In the nose of a hand-placed heating head, this part passes 304 A at 1 MHz, and 1.9 L/min of water at up to 0.6 MPa, between a copper tube and one pole of the coil. Two are fitted, turned half a turn against each other about the nose's axis, with a 2 mm insulating sheet between them on the mid-plane, which thickens to 4 mm, all toward one block, from 18.2 mm behind the nose's face, in an opening 34.4 mm wide, 50.4 high and 34.8 deep. A rubber cushion, squeezed to 1.2 mm, lies between the opening's rear rim and each block. Measured from that axis at the front face, a flat contact plate brings a 4.5 mm water port at x 11.5, z 0 with a 5 x 1.5 O-ring, M4 screws at x 10, z ±14.5 and M3 screws at x 7, z ±21; the 16 mm tube has its axis at x 0, z 19.5 and begins 45 mm behind the face. Weight so far forward tips the head, and 400 are needed a year.

Current and water have to step from a port beside the mid-plane to a tube centred on it. A milled brass block does both, and the water inside carries off its losses.

The front is 16 x 50 mm and only 18 mm deep, enough for the M4 holes, which end 14.6 mm in. Behind it an arm 10.5 mm wide goes on alone, which saves weight in the nose. Past the opening, a lug 13 mm thick reaches across to the tube. The arm ends 5.5 mm below the axis and the lug begins 8 mm above it, so the second block, turned over, passes with 2.5 mm between them.

The water runs through a 4.5 mm drilling from the port and two 5.5 mm cross drillings to a chamber behind the tube's 4 mm deep socket. All are straight, and the cross drillings' mouths are plugged. The thinnest wall beside the long drilling is 2.75 mm.

The part in build123d (millimetres):

```python
"""Terminal block. The right one, on the upper tube; the left is the same piece turned over. It is cut away beside its arm, to keep the nose light."""

from build123d import *

NOSE_L = 36
POLE_GAP, POLE_W = 2, 16  # between the two poles, and each pole's width
NOSE_SCREW_X = 7
NOSE_SCREW_Z = 21
HOLDER_SCREW_X = 10
HOLDER_SCREW_Z = 14.5
PORT_X = 11.5
WATERWAY = 4.5
BRAZE_PLAY = 0.1
BLOCK_H, BLOCK_R, BLOCK_FRONT, ARM_X, ARM_DOWN = 50, 5.5, 18, 6.5, 5.5  # terminal block
LUG_T = 13
LUG_HALF = 11.5
HOLDER_THREAD, NOSE_THREAD = 11.5, 9.5
TUBE_Z = 19.5
TUBE_D = 16
TUBE_SOCKET = 4
TUBE_Y = NOSE_L + LUG_T
CHAMBER_D, CHAMBER_DEEP, TUBE_PORT = 13, 10.5, 7.5  # behind a tube's end, and its cross drilling, from the socket's mouth
CROSS_WATERWAY = 5.5
X, Y, Z = Vector(1, 0, 0), Vector(0, 1, 0), Vector(0, 0, 1)
SIDES = (1, -1)


def block(x0, x1, y0, y1, z0, z1):
    return Solid.make_box(abs(x1 - x0), abs(y1 - y0), abs(z1 - z0), Plane((min(x0, x1), min(y0, y1), min(z0, z1))))


def rod(d, length, at, along):
    return Solid.make_cylinder(d / 2, length, Plane(at, z_dir=along))


def drilled(d, deep, at, along):
    """A hole of a 118 degree drill."""
    point = Solid.make_cone(d / 2, 0, 0.3 * d, Plane(Vector(at) + Vector(along).normalized() * deep, z_dir=along))
    return rod(d, deep, at, along).fuse(point)


def tapped(d, deep, at, along):
    """A blind coarse thread, with its tap drill three pitches deeper."""
    pitch = {3: 0.5, 4: 0.7}[d]
    return rod(d, deep, at, along).fuse(drilled(d - pitch, deep + 3 * pitch, at, along))


def across(y):
    """The plane across the head at y: x to the right, y up, z toward the coil."""
    return Plane.XZ.offset(-y)


POLE_IN, POLE_OUT = POLE_GAP / 2, POLE_GAP / 2 + POLE_W


def tube_seat(at, along):
    """A blind socket for a secondary tube, and the water's chamber behind it."""
    return [rod(TUBE_D + BRAZE_PLAY, TUBE_SOCKET, at, along), rod(CHAMBER_D, CHAMBER_DEEP, at, along)]


BLOCK_DRILLINGS = [(TUBE_Z + LUG_HALF, (PORT_X, TUBE_Y - TUBE_PORT, TUBE_Z + LUG_HALF), -Z), (POLE_OUT - 5, (POLE_OUT, TUBE_Y - TUBE_PORT, TUBE_Z), -X)]
ARM_WATERWAY_L = TUBE_Y - TUBE_PORT + 0.5

with BuildPart() as terminal:
    with BuildSketch(across(NOSE_L)):
        RectangleRounded(2 * POLE_OUT, BLOCK_H, BLOCK_R)
    extrude(amount=NOSE_L)
    split(bisect_by=Plane.YZ.offset(POLE_IN))
    add([block(0, ARM_X, BLOCK_FRONT, NOSE_L, -BLOCK_H, BLOCK_H), block(0, POLE_OUT, BLOCK_FRONT, NOSE_L, -BLOCK_H, -ARM_DOWN)], mode=Mode.SUBTRACT)
    with BuildSketch(across(TUBE_Y)):  # the lug bears on its cushion behind the nose
        Polygon((ARM_X, -ARM_DOWN), (POLE_OUT, -ARM_DOWN), (POLE_OUT, TUBE_Z + LUG_HALF), (-LUG_HALF, TUBE_Z + LUG_HALF), (-LUG_HALF, TUBE_Z - LUG_HALF), (ARM_X, TUBE_Z - LUG_HALF), align=None)
    extrude(amount=LUG_T)
    add(tube_seat((0, TUBE_Y, TUBE_Z), -Y), mode=Mode.SUBTRACT)
    add(drilled(WATERWAY, ARM_WATERWAY_L, (PORT_X, 0, 0), Y), mode=Mode.SUBTRACT)  # within the O-ring's bore
    for drilling in BLOCK_DRILLINGS:
        add(drilled(CROSS_WATERWAY, *drilling), mode=Mode.SUBTRACT)
    for s in SIDES:
        add([tapped(4, HOLDER_THREAD, (HOLDER_SCREW_X, 0, s * HOLDER_SCREW_Z), Y), tapped(3, NOSE_THREAD, (NOSE_SCREW_X, 0, s * NOSE_SCREW_Z), Y)], mode=Mode.SUBTRACT)

result = terminal.part
```
